In a small slip coupling, this part passes a spring's 440 N evenly to a friction washer, 3.6 mm inside and 6.9 mm outside, and keeps that washer's torque of about 0.23 N m from reaching the nut. It must turn with a shaft 3.48 mm in diameter, which steps down to an M3 thread 0.7 mm past the washer and has two flats 2.4 mm apart along both, yet slide along it as the nut is tightened. The disc spring bears on it at 7 mm diameter. From the washer's face, 3.9 mm of shaft remain for this part, the 0.64 mm spring and a thin M3 nut of at most 1.8 mm. Eighty a year are needed, running dry.

The torque goes through two short flats, so the corners of the hole are pressed hard. Hard-rolled 301 strip stands that, and a laser cuts the outline and the shaped hole in one pass without softening more than the edge.

The hole is 3.7 mm round with flats 2.6 mm apart. That is 0.2 mm over the shaft each way: loose enough to slide under the spring, while the flats still catch, since the shaft's round part can't pass between them.

At 8 mm in diameter the plate reaches beyond the spring's 7 mm edge and the whole washer. A thickness of 1.2 mm spreads the ring-shaped load inward over the washer. Together with the spring it takes 1.84 mm of the 3.9 mm of shaft, which leaves about 2 mm for the nut.

The part in FreeCAD (millimetres):

```python
"""Pressure plate."""

import FreeCAD as App
import Part
from FreeCAD import Vector

DRUM_BORE = 3.5
CAM_FLAT = 1.2
HUB_D = 7
PLATE_D = 8
PLATE_T = 1.2
PLATE_PLAY = 0.2

flats_w = 2 * CAM_FLAT + PLATE_PLAY
flats = Part.makeCylinder((DRUM_BORE + PLATE_PLAY) / 2, PLATE_T).common(
    Part.makeBox(flats_w, HUB_D, PLATE_T, Vector(-flats_w / 2, -HUB_D / 2, 0))
)
piece = Part.makeCylinder(PLATE_D / 2, PLATE_T).cut(flats)

result = piece
Part.show(result)
```
